A robot arm stands on the top plate of a swing-out bracket in a machine. Design that plate.

- The arm's foot is a 150 mm barrel with four lugs, 190 mm across the lugs.
- Measured from the foot's centre, four M8 screws lie on a 170 mm circle, at 45° to the plate's edges. They reach 13.4 mm below the foot's face.
- Two 8 mm dowels, 16 mm long, sit 66 mm from the centre on opposite sides, on a line parallel to an edge. They stay in the plate and stand 6.5 mm out of it.
- The arm can tilt or twist the plate with 390 N m.
- Room: 225 mm square. The machine builder joins the bracket on below.
- Indoor use with some splashing; 1,500 a year.

The screws decide the load path. The worst tilt is toward a corner, where two opposite screws, 170 mm apart, take 390 N m as about 2.3 kN each, which is light for M8 in steel. The plate is S235 flat bar, 203.2 × 15.875 mm, sawn to a square, so bar stock gives the thickness and two of the edges.

At 15.875 mm the plate covers the screw tips with 2.5 mm to spare, and the 9.5 mm of dowel that sits in it. The four M8 threads run right through, so there are no blind holes to clear of chips; they are drawn at their nominal 8 mm. The dowel holes are 7.99 mm, for a press fit.

Corners of R3 and 0.5 mm chamfers take off the sharp edges. They are milled in the same job as the holes. Powder coating keeps rust off, with the fitting surfaces masked.

The model, in build123d:

```python
"""Bracket plate."""

from build123d import *

SEAT = 0.005  # press fit of the dowels, on the radius
FOOT_R = 85
LOCATING_R = 66
LOCATING_AT = (90, 270)
LOCATING_D = 8
BRACKET_WIDE, BRACKET_T, BRACKET_CORNER, BRACKET_EDGE = 203.2, 15.875, 3, 0.5  # of the cell's bracket only the top plate is drawn, cut from flat bar
DOWN = (Align.CENTER, Align.CENTER, Align.MAX)


def turn(degrees):
    return Rot(0, 0, degrees)


def around(radius, angles, z=0):
    return [turn(a) * Pos(radius, 0, z) for a in angles]


def evenly(count, start=0):
    return [start + 360 * k / count for k in range(count)]


def bore(diameter, depth):
    Cylinder(diameter / 2, depth, align=DOWN, mode=Mode.SUBTRACT)


with BuildPart() as plate:
    with BuildSketch():
        RectangleRounded(BRACKET_WIDE, BRACKET_WIDE, BRACKET_CORNER)
    extrude(amount=-BRACKET_T)
    chamfer(plate.edges().filter_by(Plane.XY), BRACKET_EDGE)
    with Locations(*around(FOOT_R, evenly(4, 45))):
        bore(8, BRACKET_T)
    with Locations(*around(LOCATING_R, LOCATING_AT)):
        bore(LOCATING_D - 2 * SEAT, BRACKET_T)

result = plate.part
```
